Six light strips show people what a robot is about to do. For each we need a cover that spreads the light of a row of lamps into an even bar: 1,800 a year.

The strip shows through an opening of 90.8 x 10.6 mm, with 3 mm corners, in a plastic wall 4 mm thick. The cover goes in from behind and is bonded there. On four of the places the wall is flat; on the other two its inner face is hollow, with a radius of 1,092 mm along the strip.

Behind it comes a circuit board of 116 x 18 x 1.6 mm, with a 3.2 mm hole 53 mm to either side of the middle for 2.9 mm tapping screws. The cover must carry this board, and hold it far enough back that single lamps don't show. Expect knocks from boxes and wiping with cleaner.

At 1,800 a year a small mould is worth having, and it gives lens, bonding flange and screw posts in one shot. Diffusing polycarbonate spreads the light and survives knocks.

The nose is 90 x 10 mm and 5 high, so it stands 1 mm out of a flat wall. It is hollow, with walls of 2 mm like the flange, so that it cools evenly. Draft is 2 degrees. The flange measures 120 x 20, which gives about 14.5 mm of bonding face beyond each end of the opening. On the hollow walls it touches at its ends and leaves 1.65 mm in the middle for adhesive; there the nose lies within 0.7 mm of the surface.

Two posts at ±53 mm hold the board 11 mm behind the wall, 14 mm from the inside of the lens face. They are about 6 mm thick, with tapered holes for the tapping screws, and have a 0.5 mm radius at the root.

CAD program (CadQuery, mm):

```python
"""Light lens."""

import cadquery as cq

BAND_T = 4
LENS_L, LENS_H, LENS_NOSE, LENS_WALL, LENS_FLANGE, LENS_BOSS, LENS_SCREW = 90, 10, BAND_T + 1, 2, (120, 20), 11, 53


def rounded(size, radius):
    return cq.Sketch().rect(size[0], size[1]).vertices().fillet(radius)


def level(z):
    return cq.Workplane("XY", origin=(0, 0, z))


def cones(bottom_radius, top_radius, height):
    cone = cq.Solid.makeCone(bottom_radius, top_radius, height)
    points = [(LENS_SCREW, 0), (-LENS_SCREW, 0)]
    return level(-LENS_BOSS).pushPoints(points).eachpoint(lambda loc: cone.moved(loc))


flange = level(-LENS_WALL).placeSketch(rounded(LENS_FLANGE, 3)).extrude(LENS_WALL, taper=2)
nose = level(0).placeSketch(rounded((LENS_L, LENS_H), 3)).extrude(LENS_NOSE, taper=2)
cavity = (
    level(-LENS_WALL)
    .placeSketch(rounded((LENS_L - 2 * LENS_WALL, LENS_H - 2 * LENS_WALL), 1.5))
    .extrude(LENS_NOSE, taper=2)
)

lens = flange.union(nose).faces(">Z").edges().fillet(LENS_WALL + 0.5)
lens = (
    lens.cut(cavity)
    .edges(
        cq.selectors.BoxSelector(
            (-LENS_L, -LENS_H, LENS_NOSE - LENS_WALL - 0.1),
            (LENS_L, LENS_H, LENS_NOSE - LENS_WALL + 0.1),
        )
    )
    .fillet(0.5)
)
lens = (
    lens.union(cones(2.9, 3.1, LENS_BOSS - LENS_WALL))
    .edges("%CIRCLE")
    .filter(lambda e: abs(e.radius() - 3.1) < 0.01)
    .fillet(0.5)
    .cut(cones(1.28, 1.18, LENS_BOSS - LENS_WALL + 0.5))
)

result = lens
```
